- Passes the levelling motion of a robot arm from one pair of rods to the next. It swings freely on the elbow bolt. Datum: elbow axis and the arm's middle plane, distances outward.
- Flanged bearing 6 × 13 × 5 mm (flange 15 × 1.1 mm) on the bolt, from 14 to 19 mm, flange outward.
- The upper arm's side is at 13.5 mm.
- Rear rod: pivot 32 mm from the elbow, 23° above rearward; its washer bears at 27 mm; M4 × 20 screw whose tip reaches in to 13.6 mm.
- Front rod: pivot 25 mm from the elbow, 52° above forward; its washer bears at 20 mm; M4 × 16 screw.
- Each rod pulls or pushes up to 8.5 N.
- Indoor use, 200 yearly.

The plate starts at 14 mm, 0.5 mm off the upper arm, and is 6 mm thick. That holds the bearing and puts the front rod's washer directly on its outer face. The rear rod runs 7 mm further out, so a sloped boss rises to 27 mm there.

Through boss and plate, a 20 mm screw would barely enter a nut on the inner face. The nut is therefore sunk 4 mm, where it cannot turn either. The front nut lies flat on the inner face.

With 8.5 N per rod, strength is no issue; the angle between the two ears matters, as any error tilts the tool. PLA printed flat on the inner face keeps both pivot holes in one layer plane. Only the nut pocket needs support.

The hub is 21 mm across flats round a bearing seat reamed to 12.95 mm. A single bearing lets the plate tilt slightly, which I accept.

The part in CadQuery (millimetres):

```python
"""Left elbow plate."""

from math import cos, pi, radians, sin
import cadquery as cq

REAR_EAR, REAR_EAR_ANGLE = 32, 23  # first levelling parallelogram
FRONT_EAR, FRONT_EAR_ANGLE = 25, 128  # second levelling parallelogram
LEAD_IN = 0.4
EDGE = 0.6
M4_CLEAR = 4.3
M4_NUT_POCKET = 7.3  # across flats, for ISO 4032 M4
PRESS = 0.05  # a reamed hole is so much under its steel part
BEARING_D = 13
FLANGE_W = 1
SEAT_D, FLANGE_SEAT_D = BEARING_D - PRESS, 15.6
CHEEK_IN = 21
CHEEK_T = 6
CHEEK_OUT = CHEEK_IN + CHEEK_T
GUSSET = 3
EAR_FLATS, EAR_NUT_DEPTH = 13, 4
PLATE_IN, PLATE_T, PLATE_SUNK = 14, 6, 1
PLATE_OUT = PLATE_IN + PLATE_T
PLATE_HUB, PLATE_CROWN, PLATE_BOSS_X, PLATE_BOSS_SLOPE = 21, 14, 18.5, 2


def polar(radius, angle, about=(0, 0)):
    return about[0] + radius * cos(radians(angle)), about[1] + radius * sin(radians(angle))


def corners(flats, about=(0, 0)):
    """An octagon's corners, anticlockwise from the top of its right side."""
    return [polar(flats / 2 / cos(pi / 8), 22.5 + 45 * k, about) for k in range(8)]


def level(z):
    return cq.Workplane("XY", origin=(0, 0, z))


REAR_PIN, FRONT_PIN = polar(REAR_EAR, REAR_EAR_ANGLE), polar(FRONT_EAR, FRONT_EAR_ANGLE)


def bearing_seat(depth, sunk=0.0):
    """The tool for a flanged bearing's seat: down from a face at z = 0, with the flange's recess and a lead-in."""
    step = -sunk - FLANGE_W
    return (
        cq.Workplane("XZ")
        .polyline([(0, 0), (FLANGE_SEAT_D / 2, 0), (FLANGE_SEAT_D / 2, step), (SEAT_D / 2 + LEAD_IN, step),
                   (SEAT_D / 2, step - LEAD_IN), (SEAT_D / 2, -depth), (0, -depth)])
        .close()
        .revolve(360, (0, 0), (0, 1))
    )


hub, rear, front = corners(PLATE_HUB), corners(EAR_FLATS, REAR_PIN), corners(EAR_FLATS, FRONT_PIN)
low, high = rear[6][1], rear[1][1]


def boss_outline(start):
    return [(start, low), *rear[6:], *rear[:2], (start, high)]


plate = (
    level(PLATE_IN)
    .polyline([*hub[4:], (hub[0][0], low - GUSSET), (hub[0][0] + GUSSET, low), *rear[6:], *rear[:3],
               (PLATE_CROWN, front[2][1]), *front[2:5],
               (hub[3][0], front[4][1] - hub[3][0] + front[4][0])])
    .close()
    .extrude(PLATE_T)
    .faces(">Z").edges().chamfer(2 * EDGE)
)

# carries the rear rod's washer, 27 from the arm's middle plane
boss_foot = PLATE_OUT - 2 * EDGE
boss = (
    level(boss_foot)
    .polyline(boss_outline(PLATE_BOSS_X)).close()
    .workplane(offset=CHEEK_OUT - boss_foot)
    .polyline(boss_outline(PLATE_BOSS_X + PLATE_BOSS_SLOPE)).close()
    .loft(ruled=True)
)

pin_holes = (
    level(PLATE_IN)
    .pushPoints([REAR_PIN, FRONT_PIN])
    .circle(M4_CLEAR / 2)
    .extrude(CHEEK_OUT - PLATE_IN)
)

nut_pocket = (
    level(PLATE_IN)
    .pushPoints([REAR_PIN])
    .polygon(6, M4_NUT_POCKET / cos(pi / 6))
    .extrude(EAR_NUT_DEPTH)
)

result = (
    plate.union(boss)
    .cut(bearing_seat(PLATE_T, PLATE_SUNK).translate((0, 0, PLATE_OUT)))
    .cut(pin_holes)
    .cut(nut_pocket)
)
```
